If the upper arm of a wafer lift snags on the way down, a hook behind its carriage must hold on to the driven nut housing, and this part carries the hook's pivot (mm; x sideways and y forward from the ball screw's axis, z from the carriage's middle). The pivot is an M5 screw, shoulder 6 long and thread 9, entering from the left at x -29.5, y 20, z -3; the carriage's back, at y 30, has M3 threads 5 deep at x -24, z 6, 17 and 28, and the pivot's height is set to a gauge at assembly to give the hook 0.2 of play. Below, the nut housing rises to z -13, and behind, bumpers reach forward to y 8. The drive's stall thrust and the moving weight together pull the hook down with 1.26 + 0.2 = 1.46 kN; 200 lifts are built a year.

The pull acts 10 mm behind the carriage and tries to tip the bracket off it: 1.46 kN x 10 mm = 14.6 N·m. The bracket is therefore tall, 43 mm, with all three screws above the pivot. Tipping about its lower edge, it loads the top screw with 14.6 N·m x 38 / (16² + 27² + 38²) mm = 230 N.

It is a solid block, 16 x 17 mm in section, milled from aluminium 6061-T6. That gives the pivot its full thread and keeps 3 mm to the nut housing and 5 mm to the bumpers. The M3 heads sit 9 mm deep, so M3 x 12 screws reach the carriage's short threads.

The 3.4 mm holes leave room to set the height by gauge, so only friction holds it, under 1 kN by estimate, as the hook pulls 8 mm beside the screws. The drive must trip well below that, or the bracket slips a few tenths.

The model, in FreeCAD:

```python
"""Latch bracket."""

import FreeCAD as App
import Part
from FreeCAD import Vector

BACK = Vector(0, -1, 0)
LEFT = Vector(-1, 0, 0)


def upright(points, y):
    """Points (x, z) in the plane at y."""
    return [Vector(x, y, z) for x, z in points]


PITCH = {2: 0.4, 3: 0.5, 4: 0.7, 5: 0.8, 6: 1, 8: 1.25, 12: 1}  # coarse, but for M12 x 1
CLEARANCE = {3: 3.4, 4: 4.5, 5: 5.5}
COUNTERBORE = {3: 6.5, 4: 8, 5: 9.5}
SEAT_Y = 17
BLOCK_H = 13
PLATE_BACK = SEAT_Y + BLOCK_H
LATCH_X = -29.5
LATCH_Y = 20
LATCH_Z = -3
PIVOT_THREAD = 9
BRACKET_W, BRACKET_BACK, BRACKET_ZS, BRACKET_GRIP = 16, 13, (-10, 33), 8
BRACKET_SCREWS = [(LATCH_X + 5.5, z) for z in (6, 17, 28)]


def holes(points, out, steps):
    """A hole at each point of the face that looks along out; steps are (diameter, depth) from its mouth."""
    return [Part.makeCylinder(d / 2, depth, point, -out) for point in points for d, depth in steps]


def tap(points, out, m, depth):
    """Blind tapped holes, drilled three pitches deeper than their thread."""
    return holes(points, out, [(m, depth), (m - PITCH[m], depth + 3 * PITCH[m])])


def counterbore(points, out, m, through, sunk):
    return holes(points, out, [(COUNTERBORE[m], sunk), (CLEARANCE[m], through)])


depth = PLATE_BACK - BRACKET_BACK
part = Part.makeBox(BRACKET_W, depth, BRACKET_ZS[1] - BRACKET_ZS[0], Vector(LATCH_X, BRACKET_BACK, BRACKET_ZS[0]))
tools = counterbore(upright(BRACKET_SCREWS, BRACKET_BACK), BACK, 3, depth, depth - BRACKET_GRIP)
tools += tap([Vector(LATCH_X, LATCH_Y, LATCH_Z)], LEFT, 5, PIVOT_THREAD + 1.5)
for tool in tools:
    part = part.cut(tool)

result = part.removeSplitter()
Part.show(result)
```
